On a model kart the driver's steering wheel is fixed and only for show, but an owner may grab it and lift the whole kart, 22 N. This piece holds the wheel up from the frame. Take the bottom of the frame's upright socket as datum: the socket is 4.1 mm across and 13 mm deep. The wheel's centre lies 46 mm higher and 21 mm further back. Its hub has a 4.1 mm hole, 10 mm deep, which ends at that centre; the hole's axis rises 20 degrees toward the driver. The piece is in plain view and gets fuel and rain on it. We build 3,000 karts a year.

Both sockets are round and their axes meet, so one bent wire joins them with no weld or fitting. It is 4 mm wire, which leaves 0.1 mm in each socket for epoxy.

Lifting by the wheel puts 22 N at 21 mm from the upright: 460 N mm on a section modulus of 6.3 mm³, or 73 MPa. Hanging askew from the rim may more than double that, but stainless 304 yields at about 215 MPa, and it stays bright without plating.

The wire rises straight, then turns 70 degrees to the hub's axis. The bend radius is 8 mm, twice the wire's diameter, which bends cold without flattening much. It uses 5.6 mm of each leg, so the upper leg keeps about 16.7 mm straight: 10 for the hub and the rest clear of it. A much larger radius would run the curve into the hub.

The model, in OpenSCAD:

```openscad
/*
Steering column. It carries the wheel that the figure holds.

The bottom of the frame's socket is at x = 0, y = 71, z = 45; y runs back and z up.
*/

$fn = 96;

WHEEL_AT = [0, 92, 91];
WHEEL_TILT = 20;
COLUMN_D = 4;
COLUMN_Y = 71;
COLUMN_FOOT = 45;
COLUMN_R = 8;

eps = 0.01;

bend_z = WHEEL_AT[2] - (WHEEL_AT[1] - COLUMN_Y) * tan(WHEEL_TILT);
// distance from the corner to each end of the bend
setback = COLUMN_R * tan((90 - WHEEL_TILT) / 2);

lower_length = bend_z - setback - COLUMN_FOOT;
upper_length = (WHEEL_AT[1] - COLUMN_Y) / cos(WHEEL_TILT) - setback;

module bend() {
    rotate([90, 0, 90])
        rotate(90 + WHEEL_TILT)
            rotate_extrude(angle = 90 - WHEEL_TILT, $fn = 192)
                translate([COLUMN_R, 0])
                    circle(d = COLUMN_D, $fn = 96);
}

module steering_column() {
    union() {
        // upright from the socket
        translate([0, COLUMN_Y, COLUMN_FOOT])
            cylinder(h = lower_length + eps, d = COLUMN_D);

        translate([0, COLUMN_Y + COLUMN_R, bend_z - setback])
            bend();

        // sloping length up to the wheel
        translate(WHEEL_AT)
            rotate([WHEEL_TILT - 90, 0, 0])
                translate([0, 0, -upper_length - eps])
                    cylinder(h = upper_length + eps, d = COLUMN_D);
    }
}

steering_column();
```
